A lathe's draw tube, threaded M60 x 2 outside and 52 mm inside, pulls a chuck's wedge with 23.2 kN through this nut, which must turn freely for setting and then stay put; 600 are needed a year. The datum is the shoulder in the wedge that the nut pushes on when opening: ahead of it is a 66.5 mm bore 8 mm long, then a 60.5 mm bore to 13 mm, and behind it a ring with a pocket 72.5 mm across and 5.3 mm deep, then a 66.5 mm hole to 13.5 mm; the spindle's nose comes within 17 mm. A sprung 4 mm ball presses inward 9.3 mm behind the datum, and a tube wrench reaches the nut from the front through a 56 mm hole, in grease and some coolant.

The nut has to pull, push and still turn. A flange 72 mm across and 5 mm thick does this, with 0.3 mm of end play in its pocket. It bears on about 600 mm² of the ring, at 39 MPa.

Outside the thread the wall is only 3 mm, since the bores allow 66 mm. Its section is about 590 mm², which also gives roughly 39 MPa. Tempered 42CrMo4 tube carries that easily and needs no further heat treatment after turning and threading.

The thread is 18 mm long and ends in a 3 mm runout groove. Ahead of it the bore narrows to 52 mm, matching the tube.

Four slots 8 mm wide and 5 mm deep in the front collar take the wrench and stop short of the thread. Ten dimples receive the ball, so each click moves the nut 0.2 mm along the tube.

The part in CadQuery (millimetres):

```python
"""Draw nut."""

from math import radians, tan
import cadquery as cq

edge = 0.5  # broken edges
drill_point = 118
bore_d = 52
tube_m = 60
tube_thread_l = 18
nut_d, nut_front, nut_tail, flange_d, flange_t = 66, 7.5, 16, 72, 5
runout_d, runout_w, collar_d, collar_l, wrench_w = 60.5, 3, 60, 5, 8  # the collar has four slots for the wrench
collar_z = nut_front + collar_l
detent_z = -9.3
dimples = 10
dimple_d = 3
dimple_depth = 0.5


def point_l(d):
    return d / 2 / tan(radians(drill_point / 2))


r, flange, thread, thread_end = nut_d / 2, flange_d / 2, tube_m / 2, tube_thread_l - nut_tail
nut = (
    cq.Workplane("XZ")
    .polyline([
        (bore_d / 2, collar_z), (collar_d / 2 - edge, collar_z), (collar_d / 2, collar_z - edge), (collar_d / 2, nut_front),
        (r - edge, nut_front), (r, nut_front - edge), (r, 0), (flange, 0),
        (flange, -flange_t), (r, -flange_t), (r, edge - nut_tail), (r - edge, -nut_tail),
        (thread + edge, -nut_tail), (thread, edge - nut_tail), (thread, thread_end), (runout_d / 2, thread_end),
        (runout_d / 2, thread_end + runout_w), (bore_d / 2, thread_end + runout_w),
    ])
    .close()
    .revolve(360, (0, 0), (0, 1))
)

slot = cq.Workplane("XY", origin=(0, 0, nut_front)).rect(flange_d, wrench_w).extrude(collar_l)
nut = nut.cut(slot).cut(slot.rotate((0, 0, 0), (0, 0, 1), 90))

dimple = (
    cq.Workplane("XY", origin=(0, 0, detent_z))
    .polyline([
        (r, 0), (r, dimple_d / 2), (r - dimple_depth, dimple_d / 2),
        (r - dimple_depth - point_l(dimple_d), 0),
    ])
    .close()
    .revolve(360, (0, 0), (1, 0))
)
for i in range(dimples):
    nut = nut.cut(dimple.rotate((0, 0, 0), (0, 0, 1), i * 360 / dimples))

result = nut
```
